A customer's encoder is to be mounted behind a servo motor. This piece joins the two and seals the motor's rear shaft.

- Datum: the motor's rear face, distances rearward.
- Motor: bore 63.5 mm, 6 mm deep; four M4 threads on a 100 mm circle, at the top, the bottom and both sides; rear face 116.9 mm across.
- Shaft: 10 mm, ending at 25 mm, turning at up to 3,000 rpm. Lip seal 10 × 22 × 7, fitted from the motor side.
- Encoder: 58 mm synchro flange, pilot 50 × 4 mm, three M3 clamp screws on a 69 mm circle, up to 0.5 kg. Its face sits about 40 mm back.
- A coupling joins the shafts; its screw, 16 mm back, must be reachable with a key.
- IP65 on the motor side of the seal.
- Yearly need: 2,500.

Encoder and shaft must line up, so the motor spigot, the seal seat and the 50 mm encoder recess are all turned. The blank is an A356 gravity die casting shaped like a hat and cored from the encoder's end. The waist is then turned out of it, which avoids a split die.

The disc is 116 mm across and 6 mm thick, and the neck 45 mm. The encoder flange is 78 mm, so M4 heads on the 100 mm circle stay 7.5 mm clear of it and a key reaches them straight. The recess is 4.2 mm deep for the 4 mm pilot.

The seal sits inside the spigot, which also has an O-ring groove. Everything behind the seal counts as outside the motor, so a plain 6 mm hole through the underside of the neck can serve the coupling's screw without harming IP65. A 2.5 mm pin hole is drilled in the end flange.

CAD program (build123d, mm):

```python
"""Encoder adapter."""

from functools import cache
from math import cos, radians, sin, tan
from build123d import *

CUT, COMMON = Mode.SUBTRACT, Mode.INTERSECT
CLEARANCE = {2.5: 2.9, 3: 3.4, 4: 4.5, 5: 5.5, 6: 6.6}
CAST_STOCK = 1.5
SMALL_PLAY = 0.06
BOSS_PCD = 100
COVER_BORE = 63.5
ADAPTER_D = 116
ADAPTER_T = 6
ADAPTER_L = 40.5
ADAPTER_NECK_D, ADAPTER_BLEND, END_D, END_T = 45, 5, 78, 5.5
ENCODER_PCD, ENCODER_THREAD, ENCODER_PIN_D, ENCODER_PIN_ANGLE = 69, 3, 2.5, 37
ADAPTER_SPIGOT_L, ADAPTER_BORE, ENCODER_PILOT_D, ENCODER_PILOT_L = 5, 35, 50, 4.2  # 58 mm synchro flange, pilot 50 x 4 in 50 H7
KEY_HOLE_D, KEY_HOLE_AT, KEY_HOLE_DEPTH = 6, 16, 9  # under the neck, for the key that tightens the encoder's coupling
REAR_SEAL = (10, 22, 7)


def polar(radius, angle):
    return radius * cos(radians(angle)), radius * sin(radians(angle))


def circle_of(pcd, count, start=0):
    return [polar(pcd / 2, start + 360 * k / count) for k in range(count)]


def corner_arc(before, corner, after):
    """Start, middle and end of the radius at a corner (u, v, radius)."""
    p = Vector(*corner[:2])
    a, b = (Vector(*before[:2]) - p).normalized(), (Vector(*after[:2]) - p).normalized()
    angle, radius = radians(a.get_angle(b)) / 2, corner[2]
    return p + a * radius / tan(angle), p + (a + b).normalized() * radius * (1 / sin(angle) - 1), p + b * radius / tan(angle)


def outline(points, plane=Plane.XY):
    """A face through (u, v) or (u, v, corner radius)."""
    turns = [corner_arc(points[k - 1], p, points[(k + 1) % len(points)]) if len(p) == 3 else (Vector(*p),) for k, p in enumerate(points)]
    edges = []
    for turn, following in zip(turns, turns[1:] + turns[:1]):
        if len(turn) == 3:
            edges.append(Edge.make_three_point_arc(*turn))
        if (turn[-1] - following[0]).length > 1e-6:
            edges.append(Edge.make_line(turn[-1], following[0]))
    face = Face(Wire(edges))
    return plane * (face if face.normal_at().Z > 0 else -face)


def half(points):
    """The half section of a round piece, from (radius, z) points."""
    return outline(points, Plane.XZ)


def oring_groove(diameter, middle, cord):
    """The groove in a spigot, as (bottom radius, from, to): the cord is squeezed by a fifth."""
    return diameter / 2 - 0.8 * cord, middle - 0.7 * cord, middle + 0.7 * cord


def groove(bottom, start, end, mouth):
    return half([(bottom, start), (mouth, start), (mouth, end), (bottom, end)])


ADAPTER_HOLES = circle_of(BOSS_PCD, 4)
ADAPTER_SPIGOT_R, END_FROM = (COVER_BORE - SMALL_PLAY) / 2, ADAPTER_L - END_T
ADAPTER_GROOVE = oring_groove(COVER_BORE, -2.4, 1.5)
REAR_SEAL_FLOOR, ADAPTER_THROAT_R = REAR_SEAL[2] + 0.5 - ADAPTER_SPIGOT_L, 8
ADAPTER_FRONT = [(ADAPTER_SPIGOT_R - 0.5, -ADAPTER_SPIGOT_L), (ADAPTER_SPIGOT_R, 0.5 - ADAPTER_SPIGOT_L), (ADAPTER_SPIGOT_R, 0), (ADAPTER_D / 2 - 0.4, 0), (ADAPTER_D / 2, 0.4), (ADAPTER_D / 2, ADAPTER_T)]
ADAPTER_SEAL_SEAT = [(REAR_SEAL[1] / 2 + 0.4, -ADAPTER_SPIGOT_L), (REAR_SEAL[1] / 2, 1 - ADAPTER_SPIGOT_L), (REAR_SEAL[1] / 2, REAR_SEAL_FLOOR), (ADAPTER_THROAT_R, REAR_SEAL_FLOOR)]
ADAPTER_END = [(END_D / 2 - 0.5, ADAPTER_L), (END_D / 2, ADAPTER_L - 0.5), (END_D / 2, END_FROM)]
ENCODER_SEAT = [(ENCODER_PILOT_D / 2 + 0.4, ADAPTER_L), (ENCODER_PILOT_D / 2, ADAPTER_L - 0.4), (ENCODER_PILOT_D / 2, ADAPTER_L - ENCODER_PILOT_L)]
ADAPTER_NECK = [(END_D / 2, END_FROM), (ADAPTER_NECK_D / 2, END_FROM, ADAPTER_BLEND), (ADAPTER_NECK_D / 2, ADAPTER_T, ADAPTER_BLEND), (ADAPTER_D / 2, ADAPTER_T)]
ADAPTER_FLOOR = ADAPTER_T + 1
KEY_HOLE_PLANE = Plane(origin=(0, -ADAPTER_NECK_D / 2, KEY_HOLE_AT), z_dir=(0, -1, 0))


@cache
def cast_encoder_adapter():
    """The casting: a hat, cored from the encoder's end. The neck is turned out of it."""
    s, spigot, disc, end = CAST_STOCK, ADAPTER_SPIGOT_R + CAST_STOCK, ADAPTER_D / 2 + CAST_STOCK, END_D / 2 + CAST_STOCK
    with BuildPart() as casting:
        revolve(half([(0, -ADAPTER_SPIGOT_L - s), (spigot, -ADAPTER_SPIGOT_L - s), (spigot + 0.2, -s, 1.5), (disc, -s), (disc - 0.3, ADAPTER_T + s), (end + 0.8, ADAPTER_T + s, 2),
                      (end - 0.4, ADAPTER_L + s), (ADAPTER_BORE / 2, ADAPTER_L + s), (ADAPTER_BORE / 2 - 1.3, ADAPTER_FLOOR, 3), (0, ADAPTER_FLOOR)]), Axis.Z)
    return casting.part


with BuildPart() as adapter:
    add(cast_encoder_adapter())
    revolve(half([(ADAPTER_THROAT_R, ADAPTER_L), *reversed(ADAPTER_SEAL_SEAT), *ADAPTER_FRONT[:-1], *reversed(ADAPTER_NECK), *ADAPTER_END[1::-1]]), Axis.Z, mode=COMMON)
    revolve(half([(0, ADAPTER_L), *ENCODER_SEAT, (0, ENCODER_SEAT[-1][1])]), Axis.Z, mode=CUT)
    revolve(groove(*ADAPTER_GROOVE, 35), Axis.Z, mode=CUT)
    with Locations(*ADAPTER_HOLES):
        Hole(CLEARANCE[4] / 2)
    with Locations((0, 0, ADAPTER_L)):
        with Locations(*circle_of(ENCODER_PCD, 3, 90)):
            Hole(ENCODER_THREAD / 2, END_T + 2)
        with Locations(polar(ENCODER_PCD / 2, ENCODER_PIN_ANGLE)):
            Hole(ENCODER_PIN_D / 2, END_T + 2)
    with Locations(KEY_HOLE_PLANE):
        Hole(KEY_HOLE_D / 2, KEY_HOLE_DEPTH)

result = adapter.part
```
